- Reopens a hand nipper after each bite; folds into the handle when not wanted. Datum: the centre of its pin.
- Pin: 1.5 mm across, in a channel 5.2 mm wide.
- Roller at the free end: 1.4 mm long, 1.2 mm bore. Folded, it rests 9.3 mm outward of the pin and 40.5 mm behind it.
- Raised by 168°, the spring meets a cradle that starts 5.5 mm from the pin and ends at 14 mm. The roller then bears on the other lever.
- Each squeeze pushes the roller back by about 5 mm, 10,000 times. The push may not exceed 13 N, and must beat 1.3 N of joint friction.
- It must stay folded or raised by itself, and a finger must be able to catch it when folded.
- Damp, wiped with alcohol.
- 400,000 a year.

One wire, doubled like a square hairpin, gives two strands to share the bending, two eyes for the pin and a straight bar for the roller. A CNC wire former makes it from spring-temper stainless 301, using only straights, arcs and turns.

The wire is 1.0 mm. I estimate 7.5 N at the roller and 1,020 MPa at full bend, which leaves a modest margin and needs a life test. At 1.2 mm the push would double to 15.5 N, over the limit.

The eyes wrap 270° with a 1.8 mm opening, free on the 1.5 mm pin. The strands stand 4.3 mm apart, 5.3 mm over the wire. Left free, the legs splay by 8°, so the channel squeezes them and friction holds the spring in either position. 

Between pin and roller the wire bows out by nearly 4 mm, on a 30 mm radius, for a finger to catch. The bar is straight for 1.7 mm, enough for the roller.

The model, in CadQuery:

```python
"""Spring. One wire, doubled like a square hairpin."""

import math

import cadquery as cq

WIRE = 1
STRANDS, CORNER_R = 4.3, 1.3
EYE_R, EYE_WRAP = 1.4, 270
ROOT, ROOT_HEADING = 2.5, -106
BOW_R, BOW = 30, 58
KINK_R, KINK = 6, 36
TOE = 4.7


def along(heading):
    a = math.radians(heading)
    return cq.Vector(math.cos(a), math.sin(a), 0)


def bend(start, heading, radius, turn):
    """End point of an arc that leaves start along heading; turn > 0 is to the left."""
    return start + (along(heading + 90) - along(heading + turn + 90)) * math.copysign(radius, turn)


def strand():
    """Centre line of one strand about its pin, from the eye's end to the toe's, as (point, direction)."""
    heading = ROOT_HEADING + EYE_WRAP
    bow_heading = ROOT_HEADING + BOW
    toe_heading = bow_heading - KINK

    start = along(heading + 90) * EYE_R
    eye = bend(start, heading, EYE_R, -EYE_WRAP)
    root = eye + along(ROOT_HEADING) * ROOT
    bow = bend(root, ROOT_HEADING, BOW_R, BOW)
    kink = bend(bow, bow_heading, KINK_R, -KINK)
    toe = kink + along(toe_heading) * TOE
    return [
        (start, along(heading)),
        (eye, along(ROOT_HEADING)),
        (root, along(ROOT_HEADING)),
        (bow, along(bow_heading)),
        (kink, along(toe_heading)),
        (toe, along(toe_heading)),
    ]


line = strand()
toe, toe_direction = line[-1]
roller_at = toe + toe_direction * CORNER_R

up = cq.Vector(0, 0, STRANDS / 2)
bar = cq.Vector(0, 0, STRANDS / 2 - CORNER_R)
z_dir = cq.Vector(0, 0, 1)

# out along the lower strand, up the bar, back along the upper strand
stations = (
    [(p - up, d) for p, d in line]
    + [(roller_at - bar, z_dir), (roller_at + bar, z_dir)]
    + [(p + up, d * -1) for p, d in reversed(line)]
)
edges = []
for (p, d), (q, e) in zip(stations, stations[1:]):
    if (d - e).Length < 1e-6:
        edges.append(cq.Edge.makeLine(p, q))
    else:
        edges.append(cq.Edge.makeTangentArc(p, d, q))
path = cq.Wire.assembleEdges(edges)

start, direction = stations[0]
result = cq.Workplane(cq.Plane(origin=start, normal=direction)).circle(WIRE / 2).sweep(path)
```
